Design the lower of two hub plates that hold a hexacopter's six arms. Datum is the hub's centre, x toward the tail, with an arm every 60° starting on x.

Each arm rests in two blocks 48 mm wide, at radii 85–97 and 130–174 mm. M4 bolts come from above at radii 91, 138 and 166, 19 mm either side of the arm's line, and one on the line at 113. No spanner reaches underneath. Dowels of 3 mm locate the blocks at radii 91 and 152, 10 mm either side.

The plate stands on four 16 mm spacers at x −105 and 70, y ±45, with M5 bolts from below. A circuit board stands above it on M3 posts at (±42, 24), (0, −48) and (−23, −13). Each motor lifts with 120 N at radius 650. Spray gets in. 20 a year.

A 120 N lift at the motor pivots on the outer block and pushes the inner one down with 120 × (650 − 152) / 61 = 980 N. The plate has to tie both blocks together, so each arm gets a tab running the full length to 174 mm.

I cut it from 3 mm 6061 by laser, ream the dowel holes and anodise it. Since no spanner reaches below, the 42 arm bolts screw into clinch nuts in 5.4 mm holes. The tabs are 52 mm wide, not 48, which leaves 4.3 mm of metal beside each hole where 48 would leave 2.3. Radii of 15 mm ease the corners at the root of every tab.

The front spacers fall outside the core between two arms, so a rounded pad widens the plate there. The pad buries the radii between nose tab and core, and by itself would meet that tab in sharp corners at (−117, ±26), between its two blocks, where a crack can start. So those two corners have a radius of 15 mm too, and so do the two where the pad meets the core, at (−82, ±57). Six 24 mm holes drain the plate. There is also a 40 mm opening near the centre.

CAD program (CadQuery, mm):

```python
"""Lower plate."""

import math
import cadquery as cq

ARMS = 6
CLINCH_HOLE = {3: 4.2, 4: 5.4, 5: 6.4}
MEMBER_XS = (-105, 70)
PLATE_T = 3
CLAMP_BOLT_Y = 19
CLAMP_R = 91
SOCKET_R, SOCKET_LENGTH, SOCKET_BOLTS = 130, 44, (8, 36)
PIN_R = 113
HALF_DOWEL = (3, 6)
DOWEL_Y = 10
CORE_R = 100
LOWER_TAB_R = SOCKET_R + SOCKET_LENGTH
LOWER_TAB_WIDTH = 52
SPACER_Y = 45
SPACERS = [(x, y) for x in MEMBER_XS for y in (-SPACER_Y, SPACER_Y)]
TAB_ROOT = 15
LOWER_WINDOW, DRAIN_R, DRAIN_D = (6, 0, 40), 66, 24
SPACER_PAD, PAD_MARGIN = 50, 12  # the pad's inner end lies well within the core, so that its straight edges meet the core's
PAD_ROOTS = [(x, side * y) for x, y in ((-117, 26), (-82, 57)) for side in (-1, 1)]  # where the pad meets the nose tab and the core
BOARD_POSTS = [(-42, 24), (42, 24), (0, -48), (-23, -13)]


def both(size):
    return (-size / 2, size / 2)


def polar(angle, along, across=0):
    c, s = math.cos(math.radians(angle)), math.sin(math.radians(angle))
    return (along * c - across * s, along * s + across * c)


TIP_CORNER = 3
ARM_ANGLES = [360 / ARMS * k for k in range(ARMS)]
THROUGH_BOLTS = [polar(a, r, y) for a in ARM_ANGLES for r in (CLAMP_R, SOCKET_R + SOCKET_BOLTS[0]) for y in both(2 * CLAMP_BOLT_Y)]
PIN_BOLTS = [polar(a, PIN_R) for a in ARM_ANGLES]
OUTER_BOLTS = [polar(a, SOCKET_R + SOCKET_BOLTS[1], y) for a in ARM_ANGLES for y in both(2 * CLAMP_BOLT_Y)]
ARM_NUTS = THROUGH_BOLTS + PIN_BOLTS + OUTER_BOLTS
HALF_DOWELS = [polar(a, r, y) for a in ARM_ANGLES for r in (CLAMP_R, SOCKET_R + SOCKET_LENGTH / 2) for y in both(2 * DOWEL_Y)]


def star(tab_r, width):
    """The twelve-sided core of a hub plate, with a tab for each arm."""
    half = width / 2
    outline = [polar(a, r, y) for a in ARM_ANGLES for r, y in ((CORE_R, -half), (tab_r, -half), (tab_r, half), (CORE_R, half))]
    return (
        cq.Workplane("XY")
        .polyline(outline)
        .close()
        .extrude(PLATE_T)
        .edges("|Z")
        .filter(lambda e: math.hypot(e.Center().x, e.Center().y) < tab_r)
        .fillet(TAB_ROOT)
        .edges("|Z")
        .filter(lambda e: math.hypot(e.Center().x, e.Center().y) > tab_r)
        .fillet(TIP_CORNER)
    )


pad = (
    cq.Workplane("XY")
    .center(MEMBER_XS[0] - PAD_MARGIN + SPACER_PAD / 2, 0)
    .rect(SPACER_PAD, 2 * (SPACER_Y + PAD_MARGIN))
    .extrude(PLATE_T)
    .edges("|Z")
    .fillet(PAD_MARGIN)
)

plate = (
    star(LOWER_TAB_R, LOWER_TAB_WIDTH)
    .union(pad)
    .edges("|Z")
    .filter(lambda e: any(math.hypot(e.Center().x - x, e.Center().y - y) < 1 for x, y in PAD_ROOTS))
    .fillet(TAB_ROOT)
)

result = (
    plate.faces(">Z")
    .workplane(origin=(0, 0, PLATE_T))
    .pushPoints(ARM_NUTS)
    .hole(CLINCH_HOLE[4])
    .pushPoints(SPACERS)
    .hole(CLINCH_HOLE[5])
    .pushPoints(BOARD_POSTS)
    .hole(CLINCH_HOLE[3])
    .pushPoints(HALF_DOWELS)
    .hole(HALF_DOWEL[0])
    .pushPoints([LOWER_WINDOW[:2]])
    .hole(LOWER_WINDOW[2])
    .polarArray(DRAIN_R, 0, 360, ARMS)
    .hole(DRAIN_D)
)
```
